Design the cover for a motor's 400 V terminals. It stands on a flat, bare aluminium pad, 71 mm high and longer than that along the motor, with M4 threads on a 60 × 60 mm square. Take that square's centre and the pad's face as datum, with x toward the fan and y up.
- A gasket on the pad is 1.5 mm thick and seals when squeezed to 1.15 mm. It has a 6.5 mm hole round each thread.
- The terminal board is 46 × 22 mm, centred at (5, −9); its studs end 20 mm above the pad. An earth screw stands at (5, 18).
- An M16 × 1.5 cable gland must point toward the fan. It reaches 8 mm inward and is 22 mm across outside.
- A neighbouring machine may stand 55 mm from the pad.

Protection is IP54, and any metal must be earthed to the frame without a separate wire. A label of 59 × 38 mm goes on the lid. Make 10,000 a year.

Earthing without a wire suggests a metal box that touches the pad. Four feet, 6.4 mm in diameter, pass through the gasket's holes and stand 1.15 mm below the rim. They carry the screws' load, earth the box and fix the gasket's squeeze, however hard the screws are tightened.

Die casting in A380 suits the thin shell: 68 mm square, 36 mm high, 2.2 mm walls and 1° draft outside. The lid is 3 mm thick under a field sunk 0.5 mm for the label. The screws run through corner columns, to seats 33.5 mm up.

For the gland's thread, the wall toward the fan is about 4.5 mm thick, some three turns. The gland sits at y = 14, 15 mm above the rim, so its inner end passes above the row of studs. The height lets it seat freely: 22 mm across, it reaches down to 4 mm above the rim and clears the collar there, 3.5 mm high, by 0.5 mm. At 14 mm it would reach down to 3 mm, where the collar stands 0.4 mm proud of the wall and catches the gland's corners. Screw holes and gland thread are made in a jig after casting.

The part in CadQuery (millimetres):

```python
"""Terminal box. z = 0 is the rim, 1.15 mm above the pad's face; x and y are the brief's."""

import math
import cadquery as cq

M4_CLEAR = 4.5
BOX_W = 68
BOX_H = 36
BOX_T = 2.2
BOX_DRAFT = 1
BOX_RIM = 3.5
GASKET_GAP = 1.15
BOX_FOOT_D = 6.4  # four bare feet pass the gasket, take the screws' load and earth the box
BOX_SCREW_STEP = 60
BOX_SCREW_SEAT = 33.5
FIELD_W = 62
FIELD_DEPTH = 0.5
GLAND_D = 16
GLAND_WALL = 4.5
GLAND_AT = (14, 15)  # y and z; the gland's corners pass 0.5 above the collar


def slope(angle):
    return math.tan(math.radians(angle))


CORNERS = [(-1, -1), (1, -1), (1, 1), (-1, 1)]
BOX_SCREWS = [(i * BOX_SCREW_STEP / 2, j * BOX_SCREW_STEP / 2) for i, j in CORNERS]
GLAND_FACE = cq.Plane((BOX_W / 2 - GLAND_AT[1] * slope(BOX_DRAFT), *GLAND_AT), (0, 1, 0), (1, 0, slope(BOX_DRAFT)))


def rounded_square(width, radius):
    return cq.Sketch().rect(width, width).vertices().fillet(radius)


def box_room(wall, column=5.1):
    """The box's inside, between its four screw columns."""
    inner = BOX_W / 2 - wall - column + 0.1  # reaches just past the columns' inner corners
    return (
        cq.Sketch()
        .rect(BOX_W - 2 * wall, BOX_W - 2 * wall)
        .rarray(BOX_W, BOX_W, 2, 2)
        .rect(2 * (wall + column), 2 * (wall + column), mode="s")
        .reset()
        .vertices(cq.selectors.BoxSelector((-inner, -inner, -1), (inner, inner, 1)))
        .fillet(3.3)
        .reset()
    )


drilled = True

box = (
    cq.Workplane("XY")
    .placeSketch(rounded_square(BOX_W, 4))
    .extrude(BOX_H, taper=BOX_DRAFT)
    .edges(">Z")
    .fillet(1.5)
)
rim = cq.Workplane("XY").placeSketch(rounded_square(BOX_W + 1, 4.5)).extrude(BOX_RIM, taper=2)
box = box.union(rim)

seats = cq.Sketch().rarray(BOX_W, BOX_W, 2, 2).rect(17, 17).reset().vertices().fillet(4.5).reset()
box = box.cut(
    cq.Workplane("XY", origin=(0, 0, BOX_SCREW_SEAT)).placeSketch(seats).extrude(BOX_RIM, taper=-3)
)

# sunk field for the label
top = cq.Workplane("XY", origin=(0, 0, BOX_H))
field = top.rect(FIELD_W, FIELD_W - 15).extrude(-FIELD_DEPTH)
field = field.union(top.rect(FIELD_W - 15, FIELD_W).extrude(-FIELD_DEPTH))
box = box.cut(field)

room_h = BOX_H - FIELD_DEPTH - BOX_T - 0.8
room = (
    box_room(BOX_T)
    .push([(BOX_W - GLAND_WALL, GLAND_AT[0] - 11 + BOX_W / 2)])  # thicker for the gland's thread
    .rect(BOX_W, BOX_W, mode="s")
    .reset()
)
box = (
    box.cut(cq.Workplane("XY").placeSketch(room).extrude(room_h, taper=1.6))
    .edges(cq.selectors.BoxSelector((-BOX_W, -BOX_W, room_h - 0.05), (BOX_W, BOX_W, room_h + 0.05)))
    .fillet(0.8)
)

feet = cq.Workplane("XY").pushPoints(BOX_SCREWS).circle(BOX_FOOT_D / 2).extrude(-GASKET_GAP, taper=3)
box = box.union(feet)

if drilled:
    box = box.cut(top.pushPoints(BOX_SCREWS).circle(M4_CLEAR / 2).extrude(-(BOX_H + GASKET_GAP)))
    box = box.cut(cq.Workplane(GLAND_FACE).circle(GLAND_D / 2).extrude(-2 * GLAND_WALL))

result = box
```
